This housing of a 1.1 kW pump motor, needed 20,000 times a year where water splashes, carries the stator and sheds its heat to air that a cowl 149 wide inside blows forward from 141. Behind its front face it holds a stator 120.1 across from 32 to 122, against 3.8 Nm, and fits spigots of 119.98 at the front and 118.48 at 132, both 3.5 long, with four M5 tie bolts on a 64 radius at 45°. On top it houses the wiring: a terminal board on M4 screws at 60 and 78, 73 above the axis; an earth screw at 115, 30 aside; a 112 × 104 lid centred at 75, 90.85 high, with M4 screws 46 either side and a 2 mm foam gasket squeezed to 1.35 on the rim at 89.5; an M20 × 1.5 gland at 105, 69 high; and two lead bundles 14 apart at 27.5, with 8 mm lugs, in a silicone grommet with a 31 × 10 flange that goes in after them. Below, a prop takes two M4 screws at 110, 14 apart, 77 under the axis.

Fins, terminal box and bolt channels in one piece call for a pressure die casting. A380 conducts the heat and keeps the weight down. An extrusion could give the fins but not the box.

The barrel is 128 mm across, so 4 mm of wall remains round the 120 bore. The stator is 0.1 larger and is held by shrinking the frame on hot. At 122 the bore steps down to 118.5 and stops it. A set screw at 38 guides and locks it.

The fins run lengthwise, parallel on each side, with 1.5° of draft so that each side of the die draws straight off. They overhang the rear joint by 8 mm and lead the cowl's air in. Four corners hide the tie bolts in channels cored from both ends.

The box has 3 mm walls, thickened round the gland's thread. A 26 × 9 window in its floor lets the lugs through one by one.

The part in CadQuery (millimetres):

```python
"""Frame: z runs back along the shaft from the front face, y is up. Sizes ending in _X count from the pump's inlet face, 115 ahead of that."""

from math import hypot, radians, tan

import cadquery as cq

AXIS = 120
STOCK = 0.5  # machining stock on the die castings
FRAME_X, FRAME_L, BARREL_R, SQUARE, SQUARE_R = 115, 132, 64, 104, 6
SIDE_FINS, FIN_PITCH, LOW_FINS, LOW_PITCH, FIN_REACH, FIN_OVERHANG, FIN_T = 10, 10.5, 11, 10, 70, 8, 2
ROD_R = 64
SHIELD_PLAY = 0.3
REAR_BORE, CORES_MEET = 118.5, 97  # the bore steps down behind the stator and stops it
BOX_X, BOX_L, BOX_TOP, BOX_WALL, BOX_CORNER, LID_SCREW_Y = 190, 112, 89.5, 3, 4, 46
GLAND_X, GLAND_H, GLAND_SEAT = 220, 69, 30  # M20 x 1.5
BOARD_X = 184
BOARD_H = 73
STUD_PITCH = 18
EARTH_X, EARTH_Y = 230, -30  # the earth boss and the frame's joints stay free of paint
LOCK_X, LOCK_R, LOCK_L = 153, 58.5, 8  # a set screw guides the stator's notch on its way in, and locks it
GASKET_GAP = 1.35
PROP_H = 43
PROP_SCREW_X = 225
PROP_SCREW_Y = 7
STATOR_X = 147
STACK_L = 90
STATOR_D = 120
LEAD_X = 142.5
LEAD_WINDOW = 26, 9  # their lugs pass it before the grommet goes in
EDGE = 0.5
FIN_HEIGHTS = [(k - (SIDE_FINS - 1) / 2) * FIN_PITCH for k in range(SIDE_FINS)]
LID_TAPS = [(BOX_X, s * LID_SCREW_Y, BOX_TOP + GASKET_GAP) for s in (-1, 1)]  # M4: behind the inlet, aside, above the axis
BOARD_TAPS = [(BOARD_X + s * STUD_PITCH / 2, 0, BOARD_H) for s in (-1, 1)]
BOX_TAPS = [(y, h, x - FRAME_X) for x, y, h in (*LID_TAPS, *BOARD_TAPS, (EARTH_X, EARTH_Y, BOARD_H), (LOCK_X, 0, LOCK_R + LOCK_L))]
BOX_TAP_DEPTH, BOX_DRILL_DEPTH = 8.5, 10.5

STATOR_STOP = STATOR_X + STACK_L - FRAME_X


def rounded(length, width, corner):
    sketch = cq.Sketch().rect(length, width)
    return sketch.vertices().fillet(corner) if corner else sketch


def drafted(plane, length, width, corner, amount, taper):
    """A block with rounded corners that gets narrower by taper on its way from the plane."""
    grow = -abs(amount) * tan(radians(taper))
    near = rounded(length, width, corner)
    far = rounded(length + 2 * grow, width + 2 * grow, corner + grow if corner else 0)
    return cq.Workplane(plane).placeSketch(near, far.moved(cq.Location((0, 0, amount)))).loft(ruled=True)


def fin_tip(aside):
    return FIN_REACH - aside ** 2 / 450


def fin_outline(aside):
    tip, root = fin_tip(aside), 45
    half = FIN_T / 2 + (tip - root) * tan(radians(1.5))
    return [(root, aside - half), (tip, aside - FIN_T / 2), (tip, aside + FIN_T / 2), (root, aside + half)]


def fin_row(places, z, length):
    row = cq.Workplane("XY", origin=(0, 0, z))
    for aside in places:
        row = row.polyline(fin_outline(aside)).close()
    return row.extrude(length)


def add_fins(body, z, length):
    side = fin_row(FIN_HEIGHTS, z, length)
    low = fin_row([(k - LOW_FINS // 2) * LOW_PITCH for k in range(LOW_FINS)], z, length)
    return body.union(side).union(side.mirror("YZ")).union(low.rotate((0, 0, 0), (0, 0, 1), -90))


def barrel(grow, z, length):
    """The motor's body: round, with four corners that cover the tie rods."""
    square = rounded(SQUARE + 2 * grow, SQUARE + 2 * grow, SQUARE_R + grow)
    return (
        cq.Workplane("XY", origin=(0, 0, z))
        .circle(BARREL_R + grow)
        .extrude(length)
        .union(cq.Workplane("XY", origin=(0, 0, z)).placeSketch(square).extrude(length))
    )


BOX_RIM = cq.Plane((0, BOX_TOP, BOX_X - FRAME_X), (0, 0, 1), (0, 1, 0))  # its x runs back along the shaft, its normal up
GLAND_PLACE = cq.Plane((0.3 - SQUARE / 2, GLAND_H, GLAND_X - FRAME_X), (0, 0, 1), (-1, 0, 0))
LEG_SEAT = cq.Plane((0, PROP_H - AXIS, PROP_SCREW_X - FRAME_X), (0, 0, 1), (0, -1, 0))


def frame_core(length):
    return (
        cq.Workplane("XY", origin=(0, 0, -STOCK))
        .polarArray(ROD_R - 5, 45, 360, 4)
        .slot2D(10 + 8.6, 8.6)
        .extrude(length + STOCK, taper=0.7)
    )


def lead_window():
    """The way for the winding's leads through the box's floor."""
    plane = cq.Plane((0, BARREL_R + 1, LEAD_X - FRAME_X), (1, 0, 0), (0, -1, 0))
    return drafted(plane, *LEAD_WINDOW, 3, 10, 3)


def frame_casting():
    end = FRAME_L + FIN_OVERHANG

    # barrel, with a fillet at each fin's root
    casting = add_fins(barrel(0, 0, FRAME_L + STOCK), 0, FRAME_L + STOCK)
    casting = (
        casting.edges("|Z")
        .filter(lambda e: abs(hypot(e.Center().x, e.Center().y) - BARREL_R) < 0.001 and abs(e.Center().y) > 1)
        .fillet(0.8)
    )
    casting = add_fins(casting, FRAME_L + STOCK, end - FRAME_L - STOCK)  # the fins overhang the rear shield

    # pads tie the lowest fins together, ahead of the cowl's catches
    for s in (-1, 1):
        plane = cq.Plane((s * 50, FIN_HEIGHTS[0] + FIN_PITCH / 2, end - 3.6), (0, 1, 0), (s, 0, 0))
        casting = casting.union(drafted(plane, FIN_PITCH, 7, 0, 14.8, 1.5))

    # terminal box
    box = drafted(BOX_RIM, BOX_L, SQUARE, BOX_CORNER, FIN_HEIGHTS[-1] - BOX_TOP, -1)
    room = drafted(BOX_RIM, BOX_L - 2 * BOX_WALL, SQUARE - 2 * BOX_WALL, 2.5, SQUARE / 2 - BOX_TOP, 1)
    casting = casting.union(box.cut(room.faces("<Y").edges().fillet(1)))

    # a thicker wall for the gland's thread
    plane = cq.Plane((4.5 - SQUARE / 2, BOX_TOP - 6, GLAND_X - FRAME_X), (0, 0, 1), (0, 1, 0))
    casting = casting.union(drafted(plane, 26, 7, 1.5, -34, -1))

    for x, h, z in BOX_TAPS:
        foot = 4 + (h - 51) * tan(radians(1))
        casting = casting.union(cq.Solid.makeCone(4, foot, h - 51, cq.Vector(x, h, z), cq.Vector(0, -1, 0)))

    # two bosses and two rails seat the leg
    seat_y, seat_z = PROP_H - AXIS, PROP_SCREW_X - FRAME_X
    for s in (-1, 1):
        at = cq.Vector(s * PROP_SCREW_Y, seat_y, seat_z)
        casting = casting.union(cq.Solid.makeCone(4, 4 + 16 * tan(radians(1.5)), 16, at, cq.Vector(0, 1, 0)))
        plane = cq.Plane((s * LOW_PITCH, seat_y, seat_z + 19 / 2), (0, 0, 1), (0, -1, 0))
        casting = casting.union(drafted(plane, 19, 3, 0, -16, -1.5))

    # the tie rods' channels are cored from both ends
    rear_core = frame_core(FRAME_L - CORES_MEET).rotate((0, 0, 0), (1, 0, 0), 180).translate((0, 0, FRAME_L))
    return casting.cut(frame_core(CORES_MEET)).cut(rear_core).cut(lead_window())


frame = frame_casting().cut(barrel(SHIELD_PLAY, FRAME_L, 20))
frame = frame.cut(cq.Workplane("XY").circle(REAR_BORE / 2).extrude(FRAME_L + 20))
frame = frame.cut(
    cq.Workplane("XZ")
    .polyline([(0, 0), (STATOR_D / 2 + EDGE, 0), (STATOR_D / 2, EDGE), (STATOR_D / 2, STATOR_STOP), (0, STATOR_STOP)])
    .close()
    .revolve(360, (0, 0, 0), (0, 1, 0))
)

for radius, depth in ((3.3 / 2, BOX_DRILL_DEPTH), (2, BOX_TAP_DEPTH)):
    for at in BOX_TAPS:
        frame = frame.cut(cq.Workplane("ZX", origin=at).circle(radius).extrude(-depth))
    frame = frame.cut(
        cq.Workplane(LEG_SEAT).pushPoints([(0, -PROP_SCREW_Y), (0, PROP_SCREW_Y)]).circle(radius).extrude(-depth)
    )

frame = frame.cut(cq.Workplane(GLAND_PLACE).circle(10).extrude(-10))
frame = frame.cut(cq.Workplane(GLAND_PLACE).circle(GLAND_SEAT / 2).extrude(2))

result = frame
```
